800,000 a year: the small driving gear on a toy aircraft's motor.

Measure from the motor's front face along its shaft. The shaft is 1 mm, knurled, and 5 mm long. The driven wheel is acetal, with 56 teeth of module 0.3, 20° pressure angle and a profile shift of -0.4. It lies 9.75 mm away, with its teeth between 2.4 and 4.6 mm from the face. The motor goes into its seat with your gear already on, so the gear must pass a 4.1 mm hole in a floor 0.9 mm thick.

The motor turns at 38,000 rpm with 0.95 mN m, and gives 3.8 when stalled. The gear must never slip on the shaft, and it should be quiet.

The centre distance fixes the count: 2 × 9.75 / 0.3 − 56 = 9 teeth. With so few, standard teeth would be undercut at the root. The shift of +0.4 thickens them there and matches the wheel's -0.4.

Nylon PA6 is tough in such small teeth, quiet, and a good partner for acetal. It is injection moulded, with teeth and bore in the same mould half to keep them concentric. Tooth force is 0.95 / 1.35 = 0.7 N, around 3 MPa; a stall gives four times that.

The gear is 3.5 mm long and sits flush with the shaft's end, so it covers the wheel's face with 0.4 mm or more to spare at each side. At 3.45 mm over the tips it passes the hole. The 0.91 mm bore lets the knurl bite and leaves 0.64 mm of plastic under the teeth. A countersink on the motor's side leads the shaft in.

The part in CadQuery (millimetres):

```python
"""Pinion, on the motor's axis. The motor's front face is at z = 70.9 and its shaft points down, to z = 65.9."""

import math
import cadquery as cq

MODULE = 0.3
PINION_TEETH = 9
SHIFT = 0.4
BACKLASH = 0.08
MOTOR_SHAFT = 1
MOTOR_OUT = 5
MOTOR_Z = 70.9
BITE = 0.09
PINION_L = 3.5


def involute(teeth, shift):
    """A spur gear's section, with a tooth on +x; 20 degree pressure angle."""
    pitch, pressure = MODULE * teeth / 2, math.radians(20)
    base, root, tip = pitch * math.cos(pressure), pitch + MODULE * (shift - 1.25), pitch + MODULE * (min(shift, 0.25) + 1)
    roll = lambda r: math.tan(a := math.acos(min(base / r, 1))) - a
    half = lambda r: (MODULE * (math.pi / 2 + 2 * shift * math.tan(pressure)) - BACKLASH / 2) / (2 * pitch) + roll(pitch) - roll(r)
    spot = lambda r, a: (r * math.cos(a), r * math.sin(a))
    start = max(base, root)
    middle = (start + tip) / 2
    outline = cq.Workplane("XY").moveTo(*spot(root, -half(start)))
    for k in range(teeth):
        at = 2 * math.pi * k / teeth
        if k > 0:
            outline = outline.lineTo(*spot(root, at - half(start)))
        if root < start:
            outline = outline.lineTo(*spot(start, at - half(start)))
        outline = (
            outline
            .threePointArc(spot(middle, at - half(middle)), spot(tip, at - half(tip)))
            .lineTo(*spot(tip, at + half(tip)))
            .threePointArc(spot(middle, at + half(middle)), spot(start, at + half(start)))
        )
        if root < start:
            outline = outline.lineTo(*spot(root, at + half(start)))
    return outline.close()


bottom = MOTOR_Z - MOTOR_OUT
result = (
    involute(PINION_TEETH, SHIFT)
    .extrude(PINION_L)
    .rotate((0, 0, 0), (0, 0, 1), 180)
    .translate((0, 0, bottom))
    .faces(">Z")
    .workplane(origin=(0, 0, 0))
    .cskHole(MOTOR_SHAFT - BITE, MOTOR_SHAFT + 0.2, 60)
)
```
